In a track drive's slow planetary stage the planet carrier stands still, held by the hub. Heights are from the hub's end face.

- Hub: internal spline, module 2, 28 teeth, 16 to 36 deep, in a wider bore; five M8 threads on a radius of 37.7, starting 20 deep, one of them in line with a tooth space.
- The carrier also clamps the main bearings through a shim, 90 to 110 across, at the hub's face.
- Five planets on a radius of 45, each 34 wide on a washer, 25 × 35 × 1.5, with 0.3 float. Their race sleeves have a bore of 23. A plate screws on top, with an M4 in each post.
- A shaft of 26 turns through the middle. A thrust disc, 30 × 47 × 2.75, faces the planets' side.
- The ring gear turns round it, 65.3 in radius.
- Stall, reversing: 5.6 kN·m in all, 25 kN a planet.
- In oil; 100 a year.

Torque that reverses would work any loose joint free, so the spline's teeth are cut 0.01 mm thicker than the hub's spaces and pressed in. The screws then only clamp the bearings.

Disc, posts and shank are one piece of quenched and tempered 42CrMo4, turned from a slug, with the posts milled out of a ring. Each post is 22.96 across. At stall, 25 kN × 18.8 mm / 1.19 cm³ is about 400 MPa at its root, where a 1 mm fillet fits inside the washer. Separate pins would have only the 9 mm disc to hold them.

The shank's neck is 50 across with a 30 mm bore for the shaft: 5.6 kN·m / 21.4 cm³ = 260 MPa of shear, the tightest point at stall. A 2 mm fillet joins it to the disc. The disc, 118 across, covers the shim. Countersunk holes between the posts keep the M8 heads below the planets, and a recess holds the thrust disc.

The part in CadQuery (millimetres):

```python
"""Post carrier. The second stage's carrier. Its spline, pressed into the hub, takes the torque; its screws preload the main bearings. The second sun runs on a hardened disc in its middle. The hub's end face is at z = 4.5, and the posts point up."""

import math
import cadquery as cq

PRESS = 0.05
MOUNT = -60
HUB_FLANGE_T = 15
BEARING_W = 23
SHOULDER_W = 3
PRELOAD_SHIM = (110, 0.5)
MODULE = 2
SUN_Z, PLANET_Z, PLANETS = 23, 22, 5  # in both stages. The suns float; the second's flanks bear 1,120 MPa at rated torque and 1,780 at stall
NEEDLE_L = 17
ROWS2 = 2
POST_D, POST_PLAY, POST_FILLET, POST_BREAK, POST_THREAD = 23, 0.04, 1, 0.4, 9  # about 400 MPa at the root at stall
CARRIER_R = 59
CARRIER_T = 9
WASHER = (25, 35, 1.5)
FLOAT = 0.3
SHANK_Z, SHANK_L, SHANK_NECK, SHANK_FILLET, SHANK_TIGHT = 28, 36, (50, 16), 2, 0.01  # the teeth are cut SHANK_TIGHT thicker than the hub's measured spaces
CARRIER_SCREW_R = 37.7
THRUST_DISC = (30, 47, 2.75)
BEARING_AT = MOUNT + HUB_FLANGE_T
SHOULDER_AT = BEARING_AT + BEARING_W
BEARING_END = SHOULDER_AT + SHOULDER_W + BEARING_W
HUB_FACE = BEARING_END + PRELOAD_SHIM[1]
PLANET2_W = ROWS2 * NEEDLE_L
PLANET2_AT = HUB_FACE + CARRIER_T + WASHER[2]
POST_TOP = PLANET2_AT + PLANET2_W + FLOAT
ORBIT = MODULE * (SUN_Z + PLANET_Z) / 2
COARSE = {4: 0.7, 6: 1, 8: 1.25, 10: 1.5, 12: 1.75, 20: 2.5}
CLEARANCE = {4: 4.5, 8: 9, 10: 11, 12: 13.5}


def polar(radius, degrees):
    return (radius * math.cos(math.radians(degrees)), radius * math.sin(math.radians(degrees)))


def turned(points):
    """A solid of revolution about z from a closed half section (radius, height)."""
    return cq.Workplane("XZ").polyline(points).close().revolve(360, (0, 0, 0), (0, 1, 0))


def tapped(d, depth):
    """A blind tapped hole down from z = 0, drilled three pitches deeper."""
    pitch = COARSE[d]
    core, floor = round(d - pitch + 0.01, 1) / 2, -depth - 3 * pitch
    return turned([(0, 0), (d / 2, 0), (d / 2, -depth), (core, -depth), (core, floor), (0, floor - core * math.tan(math.radians(20)))])


def sink(d):
    """Diameter of the countersink for an ISO 10642 screw, which then lies 0.1 deep."""
    return round(2.24 * d + 0.2, 2)


def flank(module, teeth, thin, radius, angle=20):
    """Half the angle that an involute tooth takes at a radius; thin is its backlash."""
    pressure = math.radians(angle)
    at = math.acos(min(1, module * teeth / 2 * math.cos(pressure) / radius))
    return math.degrees((math.pi / 2 - thin / module) / teeth + math.tan(pressure) - pressure - math.tan(at) + at)


def gear(module, teeth, thin, tip, angle=20):
    """The outline of a spur gear with a tooth on +x; negative backlash thickens its teeth."""
    root = module * (teeth / 2 - 1.25)
    foot = module * teeth / 2 * math.cos(math.radians(angle))
    middle = 0.6 * foot + 0.4 * tip
    at_foot, at_middle, at_tip = [flank(module, teeth, thin, r, angle) for r in (foot, middle, tip)]
    step = 360 / teeth
    wire = cq.Workplane("XY").moveTo(*polar(root, -at_foot))
    for k in range(teeth):
        a = k * step
        wire = (
            wire.lineTo(*polar(foot, a - at_foot))
            .threePointArc(polar(middle, a - at_middle), polar(tip, a - at_tip))
            .threePointArc(polar(tip, a), polar(tip, a + at_tip))
            .threePointArc(polar(middle, a + at_middle), polar(foot, a + at_foot))
            .lineTo(*polar(root, a + at_foot))
            .threePointArc(polar(root, a + step / 2), polar(root, a + step - at_foot))
        )
    return wire.close()


SHANK_END = HUB_FACE - SHANK_L
SHANK_NECK_AT = HUB_FACE - SHANK_NECK[1]
CARRIER_SCREWS = [polar(CARRIER_SCREW_R, 360 * (k + 0.5) / PLANETS) for k in range(PLANETS)]


def tip_radius(teeth, module=MODULE):
    return module * (teeth / 2 + 1)


def tooth_gaps(module, teeth, thin, start, end):
    """What the gear shaper takes out of a blank; an ordinary hob would strike the disc."""
    tip = tip_radius(teeth, module)
    teeth_left = gear(module, teeth, thin, tip + 0.1 * module).extrude(end - start)
    ring = cq.Workplane("XY").circle(tip + 2 * module).extrude(end - start)
    return ring.cut(teeth_left).translate((0, 0, start))


POST_R = (POST_D - POST_PLAY) / 2


def carrier_disc(at, top):
    """A disc and its five posts in one piece."""
    disc = (
        turned([(0, at), (CARRIER_R - 0.5, at), (CARRIER_R, at + 0.5), (CARRIER_R, at + CARRIER_T), (0, at + CARRIER_T)])
        .copyWorkplane(cq.Workplane("XY", origin=(0, 0, at + CARRIER_T)))
        .polarArray(ORBIT, 0, 360, PLANETS)
        .circle(POST_R)
        .extrude(top - at - CARRIER_T)
    )
    disc = disc.edges("%CIRCLE").filter(lambda e: abs(e.radius() - POST_R) < 0.01).edges("<Z").fillet(POST_FILLET)
    disc = disc.faces(">Z").edges().chamfer(POST_BREAK)
    thread = tapped(4, POST_THREAD).val()
    threads = (
        cq.Workplane("XY", origin=(0, 0, top))
        .polarArray(ORBIT, 0, 360, PLANETS)
        .eachpoint(lambda loc: thread.moved(loc), True)
    )
    return disc.cut(threads)


POST_FOOT = HUB_FACE + CARRIER_T
SHANK_OUT = [(tip_radius(SHANK_Z) - 1, SHANK_END), (tip_radius(SHANK_Z), SHANK_END + 1), (tip_radius(SHANK_Z), SHANK_NECK_AT), (SHANK_NECK[0] / 2, SHANK_NECK_AT), (SHANK_NECK[0] / 2, HUB_FACE)]

carrier = (
    turned([(0, SHANK_END), *SHANK_OUT, (0, HUB_FACE)])
    .cut(tooth_gaps(MODULE, SHANK_Z, -SHANK_TIGHT, SHANK_END, SHANK_NECK_AT))
    .union(carrier_disc(HUB_FACE, POST_TOP))
)
carrier = (
    carrier.edges("%CIRCLE")
    .filter(lambda e: abs(e.radius() - SHANK_NECK[0] / 2) < 0.01)
    .edges(">Z")
    .fillet(SHANK_FILLET)
)
foot_plane = cq.Workplane("XY", origin=(0, 0, POST_FOOT))
carrier = (
    carrier.copyWorkplane(foot_plane)
    .pushPoints([(0, 0)])
    .cboreHole(THRUST_DISC[0], THRUST_DISC[1] - PRESS, THRUST_DISC[2])
)
carrier = (
    carrier.copyWorkplane(foot_plane)
    .pushPoints(CARRIER_SCREWS)
    .cskHole(CLEARANCE[8], sink(8), 90, depth=CARRIER_T)
)

result = carrier
```
